One shape must serve both arms of a toy robot: the half of the upper arm that faces the body. Call the elbow axis, at the plane between the halves, zero; measure inward and up.

The outer half brings two posts, 4.4 mm across and cored 1.75 mm, that stand 0.8 mm past the plane at 0 and 12.5 up. The shoulder's stem comes down between the halves, 11.6 mm wide, its inner face at 7.0 inward and its end 8.8 up. A pocket 7.2 mm wide in the stem leaves the upper post's surroundings free.

The forearm's tongue has a radius of 7.9 mm, its inner face at 5.2 and a 7.1 mm bore. A stock O-ring, 10 × 1.5 mm, goes between tongue and this part and must hold the forearm and a prop, about 15 N mm. Beyond 4.8 inward the forearm leaves a radius of 8.4 mm.

Quantity: 120,000 a year.

The O-ring only holds a pose if it is squeezed by a known amount. I set its seat 6.4 mm inward, 1.2 mm from the tongue's face, which squeezes the 1.5 mm cord by a fifth. The lug's own wall, about 13.1 mm inside, centres the ring. The rest of the slot stops at 5.4 mm, so the tongue rubs on rubber and not on this half. The actual friction is to be tested.

The part is an ABS moulding with 1.5 mm walls. At the ring's seat, a solid ledge and the lug's wall would make one ring about 3.3 mm thick, over twice the wall, which would sink on the outside and cool slowly. So the O-ring lies on 16 radial ribs 0.9 mm thick, which stand on the lug's floor, 10.4 mm inward. The gaps between them are 1.4 mm wide under the middle of the cord, too narrow for it to drop in. The ribs bear only two fifths of the cord's length, so it presses less than on a solid ledge, and the friction must be tested on these ribs. Two bosses, 6.8 mm across, receive the outer half's posts in sockets 0.8 mm deep. Behind each socket is a 1.2 mm floor for a 2.2 mm screw, with its head sunk in a well. The screws enter from the body side, where they show least. The upper boss fits the stem's 7.2 mm pocket, and the lower one fills the tongue's bore.

The shape is the same front to back, so one mould serves left and right.

CAD program (CadQuery, mm):

```python
"""Upper arm inner. Has the seat for the elbow's friction ring.

Inward is -x from the plane between the halves, and the elbow's axis lies at z = -37.7. The x values in STEM count from a point 11 further inward.
"""

import math
import cadquery as cq

THIN = 1.5  # armour and limbs
DRAFT = 1
PIN_DRAFT = 0.6
SHUT_OFF = 3  # at openings where the core shuts on the cavity
PLAY = 0.2  # between moulded pieces that move
SNUG = 0.05  # between pieces that only locate each other
FAR = 60  # reaches past any wall
ARM_X = 11  # in the arm's frame, x runs outward along the shoulder's axis and z up the arm
ELBOW_Z = -37.7
UPPER_ARM_TOP = -19.5
UPPER_ARM = [(-32, 11, -5.7, 5.7, 2.3, 2), (-26, 11.5, -11.7, 11.7, 2.6, 2.6), (-22, 11.2, -10.8, 10.8, 2.6, 2.6), (UPPER_ARM_TOP, 9.6, -8.6, 8.6, 2, 2)]
ELBOW_R, ELBOW_TONGUE, ELBOW_OUT = 8, 5.2, 11.9
LUG_GROOVE = 20

SMALL = dict(d=2.2, post=4.4, well=4.6, boss=6.8, seat=1.2)
SPIGOT = 0.8  # a post's tip enters the other half's boss so far
BALL_HALF = 5.8
SQUEEZE = 0.2
STEM, STEM_FOOT = (4, 19), -28.9  # the shoulder joint's stem: inner and outer x, and its end
STEM_SCREW = (0, -25.2)
ELBOW_RING = (10, 1.5)
SEAT_RIBS, SEAT_RIB = 16, 0.9  # number and thickness of the ribs under the O-ring; a solid ledge would sink


def tan(degrees):
    return math.tan(math.radians(degrees))


def polar(centre, radius, degrees):
    return centre[0] + radius * math.cos(math.radians(degrees)), centre[1] + radius * math.sin(math.radians(degrees))


def prism(y, z, root, tip, draft=DRAFT, grow=0):
    """A rectangle at the tip, drawn along X and widening toward the root."""
    width, height = y[1] - y[0] + 2 * grow, z[1] - z[0] + 2 * grow
    widening = 2 * abs(tip - root) * tan(draft)
    return (
        cq.Workplane("YZ", origin=(root, sum(y) / 2, sum(z) / 2))
        .rect(width + widening, height + widening)
        .workplane(offset=tip - root)
        .rect(width, height)
        .loft(ruled=True)
    )


def peg(at, d, root, tip, draft=PIN_DRAFT):
    """A round pin along X, d across at its tip and thicker toward its root."""
    length = abs(tip - root)
    return cq.Workplane(obj=cq.Solid.makeCone(d / 2 + length * tan(draft), d / 2, length, cq.Vector(root, *at), cq.Vector(tip - root, 0, 0)))


def turned(at, profile):
    """A solid of revolution from (level, radius) points, closed along the axis."""
    plane = cq.Plane(origin=(0, *at), xDir=(1, 0, 0), normal=(0, *polar((0, 0), 1, 340)))
    points = [(profile[0][0], 0), *profile, (profile[-1][0], 0)]
    return cq.Workplane(plane).polyline(points).close().revolve(360, (0, 0), (1, 0))


def section(z, out, lo, hi, off_out, off_edge, crown=0.05, bulge=0.3, soft=0.3):
    """Corners and control points of a half section that stands out along X: crowned edges, bevelled or rounded corners, a bulging side."""
    reach = out - off_out + 1
    lead = cq.Vector(reach / 2 - 1, reach / 2 * tan(2), 0)
    corner = cq.Vector(reach - 1, reach * crown, 0)
    side = cq.Vector(out - bulge, off_edge, 0)
    middle = cq.Vector(out + bulge, (hi - lo) / 2, 0)
    way, back = corner - lead, side - middle
    tip = corner + way * ((side - corner).cross(back).z / way.cross(back).z)
    half = [cq.Vector(-1, 0, 0), lead, corner, (corner + side) * ((1 - soft) / 2) + tip * soft, side]
    return [cq.Vector(p.x, lo + p.y, z) for p in (*half, middle)] + [cq.Vector(p.x, hi - p.y, z) for p in reversed(half)]


def inset(rings, wall):
    """The rings moved inward by a wall's thickness, square to every facet that meets at a point."""
    last, caps = len(rings) - 1, [cq.Vector(tan(DRAFT), 0, way).normalized() for way in (-1, 1)]

    def facet(i, j):
        return (rings[i][j + 1] - rings[i + 1][j]).cross(rings[i + 1][j + 1] - rings[i][j]).normalized()

    moved = []
    for i, ring in enumerate(rings):
        moved.append([])
        for j, point in enumerate(ring):
            normals = [facet(a, b) for a in (i - 1, i) for b in (j - 1, j) if 0 <= a < last and 0 <= b < len(ring) - 1]
            shift = cq.Vector(0, 0, 0)
            for _ in range(10):
                step = cq.Vector(0, 0, 0)
                for n in normals:
                    step = step + n * (wall + n.dot(shift))
                shift = shift - step * (1 / len(normals))
                if j in (0, len(ring) - 1):
                    shift = cq.Vector(0, shift.y, shift.z)
                if i in (0, last):
                    cap = caps[i == last]
                    shift = shift - cq.Vector(0, 0, (wall + cap.dot(shift)) / cap.z)
            moved[-1].append(point + shift)
    return moved


def hull(rows, wall=0):
    """Half of a shell's body, lofted through its rows and reaching 1 past the seam; with a wall, the room inside it."""
    rings = [section(*row) for row in rows]
    for k, lift in ((0, tan(DRAFT)), (-1, -tan(DRAFT))):
        rings[k] = [p + cq.Vector(0, 0, lift * p.x) for p in rings[k]]
    if wall:
        rings = inset(rings, wall)
    wires = []
    for ring in rings:
        r = [cq.Vector(-p.x, p.y, p.z) for p in ring]
        edges = [cq.Edge.makeBezier(r[j:j + 3]) for j in range(0, len(r) - 1, 2)]
        wires.append(cq.Wire.assembleEdges([*edges, cq.Edge.makeLine(r[-1], r[0])]))
    return cq.Workplane(obj=cq.Solid.makeLoft(wires, True))


def upper_arm_body(wall=0):
    out, r = ELBOW_OUT - wall, ELBOW_R - wall
    lug = turned((0, ELBOW_Z), [(2 - ELBOW_TONGUE, r + 0.15), (1.3 - out, r), (-out, r - 1.3)])
    body = hull(UPPER_ARM, wall).union(lug)
    if wall:
        bridge = prism((-4.3, 4.3), (ELBOW_Z + 2, ELBOW_Z + 9), 1, -(ELBOW_OUT - 1.5 - wall), grow=THIN - wall - 0.4)
        body = body.union(bridge)
    return body


def well(at, screw, room=SNUG):
    """The well for a screw's head, open inward, with the socket for the other half's post."""
    r, hole, seat = screw["post"] / 2 + room, screw["d"] / 2 + 0.15, -(SPIGOT + screw["seat"])
    return turned(at, [(1, r + 0.03), (-SPIGOT, r), (-SPIGOT, hole), (seat, hole), (seat, screw["well"] / 2),
                       (seat - FAR / 2, screw["well"] / 2 + FAR / 2 * tan(PIN_DRAFT))])


STEM_EDGE = STEM[0] - ARM_X - SNUG
RING_SEAT = -ELBOW_TONGUE - ELBOW_RING[1] * (1 - SQUEEZE)

elbow = (0, ELBOW_Z)

# bosses and ribs stay standing in the room
well_boss = peg(STEM_SCREW, SMALL["boss"], -FAR / 2, 0)
# bears on the stem's end, as the slot bears on its root
stem_pad = prism((-12, 12), (STEM_FOOT + 0.5, STEM_FOOT + 2.3), -15, STEM_EDGE, PIN_DRAFT)
seat_rib = prism((ELBOW_RING[0] / 2 - 0.2, sum(ELBOW_RING) / 2 + 1), (-SEAT_RIB / 2, SEAT_RIB / 2), -15, RING_SEAT, PIN_DRAFT)  # runs out into the lug's wall
standing = cq.Workplane().add(well_boss).add(stem_pad)
for k in range(SEAT_RIBS):
    standing = standing.add(seat_rib.rotate((0, 0, 0), (1, 0, 0), 360 / SEAT_RIBS * k).translate((0, *elbow)))
room = upper_arm_body(THIN).cut(standing)

# the friction ring presses the forearm's tongue onto the outer half
elbow_slot = peg(elbow, 2 * (ELBOW_R + 0.3), 1, -(ELBOW_TONGUE + PLAY), SHUT_OFF)
stem_slot = prism((-BALL_HALF - SNUG, BALL_HALF + SNUG), (UPPER_ARM_TOP - THIN - 0.2, UPPER_ARM_TOP + 2), 1, STEM_EDGE, SHUT_OFF)

inner_side = cq.Workplane().box(FAR, 800, 800).translate((-FAR / 2, 0, 0))
arm = upper_arm_body().intersect(inner_side).cut(room).cut(elbow_slot).cut(stem_slot)
# across the front and the back of the lug
for turn in (LUG_GROOVE, 180 - LUG_GROOVE):
    arm = arm.cut(peg(polar(elbow, ELBOW_R + 0.1, turn), 0.9, -15, 1 - ELBOW_TONGUE))
arm = arm.union(peg(elbow, SMALL["boss"], 1 - ELBOW_OUT, 0))
for at in (STEM_SCREW, elbow):
    arm = arm.cut(well(at, SMALL))

result = arm
```
